- Covers the upper right and the lower left of a drone's tailplane. 120 a year.
- Datum: x out from the centreline.
- The panel runs from x 27 to x 420. Its chord falls from 254 to 172 mm and its thickness from 26 to 17 mm. The section is symmetric, and the leading edge sweeps back 14 mm.
- A foam core lies 0.62 mm under the outer surface, with 15 openings right through it, up to 119 × 52 mm.
- A centre fitting and a tip each reach 8 mm under the ends.
- The opposite skin meets this one at the leading and trailing edges.
- Air load up to 75 N over the whole 0.2 m² tailplane.
- Sun, rain, -10 to 50 °C, and knocks in transport.

The skin must be light, smooth and tough in a van, and 120 a year don't justify a production mould. I vacuum-form it from polycarbonate to 0.5 mm, which leaves 0.12 mm for glue over the core, and paint it against the sun.

The two skins part on the chord plane. Each is then a shell under 13 mm deep with no undercut, so it lifts straight off a simple tool. Because the section is symmetric, turning the right upper skin over makes the left lower one, and one tool serves both places.

The air load averages 75 N / 0.2 m² = 375 Pa. Across the widest 52 mm opening, taken as a strip held at both edges, the sheet bows by about 0.3 mm, which I accept.

The two skins close the core's openings. Sealed at 20 °C and warmed to 50 °C, their air would gain up to 101 kPa × 30 / 293 = 10 kPa, over 25 times the air load, and bulge the skin well past that 0.3 mm. So the lower left skin has a 1 mm hole over the middle of each of the 15 openings, drilled after painting and before it is glued on. The upper right one stays whole to keep the rain out, so half of the 120 are drilled. The lower right skin is the other hand, and I ask its designer for the same 15 holes.

The skin has no other holes: it ends just clear of the shoulders of the fitting and the tip, and is glued over their 8 mm lips.

CAD program (CadQuery, mm):

```python
"""Tailplane skin B, drawn in the upper right one's place. Here x runs to the left from the centreline, so the skin lies at negative x; y runs aft from the wing's leading edge, z up from the chord plane."""

import math
import cadquery as cq

SKIN = 0.5
BOND, SEAM = 0.12, 0.09  # glue line, and half the one between two skins
TAIL_SPAN = 420
TAILPLANE = (TAIL_SPAN, (1735, 1750), (260, 172), (26, 17), 0)  # span, le, chord, thick, camber
TAIL_CENTRE = 27
UNDERNEATH = True  # the lower left one, which is vented; False draws the upper right one, which stays whole
VENT_D = 1
VENTS = {100: (1761, 1794, 1831, 1871, 1920), 223: (1763, 1794, 1831, 1871, 1910), 347: (1766, 1794, 1831, 1871, 1900)}  # middles of the core's openings: x out from the centreline, and the y of each


def spline(points):
    return cq.Edge.makeSpline([cq.Vector(*p) for p in points], parameters=steps(0, 1, len(points) - 1))


def closed(*runs):
    """A closed outline: a spline through each run of points, and straight lines from one run to the next."""
    edges = []
    for run, following in zip(runs, (*runs[1:], runs[0])):
        if len(run) > 1:
            edges.append(spline(run))
        start, end = cq.Vector(*run[-1]), cq.Vector(*following[0])
        if (start - end).Length > 1e-6:
            edges.append(cq.Edge.makeLine(start, end))
    return cq.Wire.assembleEdges(edges)


def steps(a, b, count):
    return [a + (b - a) * k / count for k in range(count + 1)]


def solve(f, a, b):
    rising = f(b) > f(a)
    for _ in range(40):
        a, b = (a, (a + b) / 2) if (f((a + b) / 2) > 0) == rising else ((a + b) / 2, b)
    return a


def station(panel, x):
    """(le, chord, thick, camber) of the panel's section at x."""
    span, *ends, camber = panel
    return (*(a + (b - a) * x / span for a, b in ends), camber)


def foil_point(foil, u, side, inset=0.0):
    """(y, z) on the upper (side 1) or lower surface of a four-digit section, at u squared of its chord, moved inward by inset."""
    le, chord, thick, camber = foil

    def on(u):
        s = u * u
        half = 5 * thick * (0.2969 * u - 0.126 * s - 0.3516 * s**2 + 0.2843 * s**3 - 0.1036 * s**4) + 0.4 * s
        return le + s * chord, side * half + 4.9 * camber * chord * s * (1 - s) * (1 - 0.4 * s)

    (y, z), (y0, z0), (y1, z1) = on(u), on(u - 1e-5), on(u + 1e-5)
    k = side * inset / math.hypot(y1 - y0, z1 - z0)
    return y + k * (z1 - z0), z - k * (y1 - y0)


def skin_wire(panel, x, side):
    foil = station(panel, x)
    edge = lambda inset, a, b: solve(lambda u: side * foil_point(foil, u, side, inset)[1] - SEAM, a, b)
    outside = [(x, *foil_point(foil, u, side)) for u in steps(edge(0, 0, 0.3), 1, 20)]
    inside = [(x, *foil_point(foil, u, side, SKIN)) for u in steps(edge(SKIN, 0.7, 1.1), edge(SKIN, 0, 0.3), 20)]
    return closed(outside, [(x, outside[-1][1], side * SEAM)], inside)


def skin(panel, x0, x1, side):
    """One skin of a panel; the two meet in a glue line on the chord plane."""
    return cq.Workplane(obj=cq.Solid.makeLoft([skin_wire(panel, x, side) for x in (x0, x1)], True))


def make_tailplane_skin_a():
    """The other hand, for the upper left and lower right; it is mirrored below."""
    return skin(TAILPLANE, TAIL_CENTRE + BOND, TAIL_SPAN - BOND, 1)


result = make_tailplane_skin_a().mirror("YZ")

if UNDERNEATH:
    vents = (
        cq.Workplane("XY")
        .pushPoints([(-x, y) for x, row in VENTS.items() for y in row])
        .circle(VENT_D / 2)
        .extrude(20, both=True)
    )
    result = result.cut(vents)
```
